- Two of these guide a clamp sleeve along a forging manipulator's spindle.
- Spindle: ground alloy steel, 349.8 diameter.
- Sleeve: steel, bore 359.5, 470 long. Grease enters it 260 from its rear end and needs an open space between the two bushes.
- Four wedge carriers stand on the sleeve, each 80 wide, from 253 to 462 from the same end. Each presses inward with up to 182 kN while the bar is gripped.
- Motion: 115 mm stroke at 30 mm/s, no turning between the two.
- Warm, greased, some scale at the front end.
- Quantity: 12 a year.

The hard case is the front bush, squeezed by the wedge carriers. It has to lie under them, so I make it 200 long, from 270 to 470 on the sleeve. The carriers end at 462, so they cover 192 of it. Taken on the carrier's own width, 182 kN over 80 x 192 is 12 MPa, moving at 30 mm/s: fair for greased phosphor bronze.

The second bush is the same piece, set from 50 to 250. That leaves a 20 mm gap round the grease inlet at 260, which feeds both bushes from their ends, so neither needs grooves or holes.

The wall is only 4.75 mm, because sleeve and spindle leave no more. Spun tube comes rough and with a thicker wall, so it is sawn to length, bored and turned to size, and ground on both faces. The outside is 359.6, pressed in by 0.1. The bore is made 350.1; pressing closes so thin a wall by nearly the whole 0.1, to about 350.0, which leaves 0.2 mm of play. All four rims have a 1 mm lead-in for pressing and for passing over the spindle.

The model, in CadQuery:

```python
"""Sleeve bush."""

import cadquery as cq

BIG_TIGHT = 0.1
EDGE = 1
HONED = 0.1
SPINDLE_D = 350
SLEEVE_BORE = 359.5
SLEEVE_BUSH_L = 200

bore = SPINDLE_D + HONED
d = SLEEVE_BORE + BIG_TIGHT
length = SLEEVE_BUSH_L
edge = EDGE

sleeve = (
    cq.Workplane("XY")
    .circle(d / 2)
    .circle(bore / 2)
    .extrude(length)
    .edges("%CIRCLE")
    .chamfer(edge)
)

result = sleeve
```
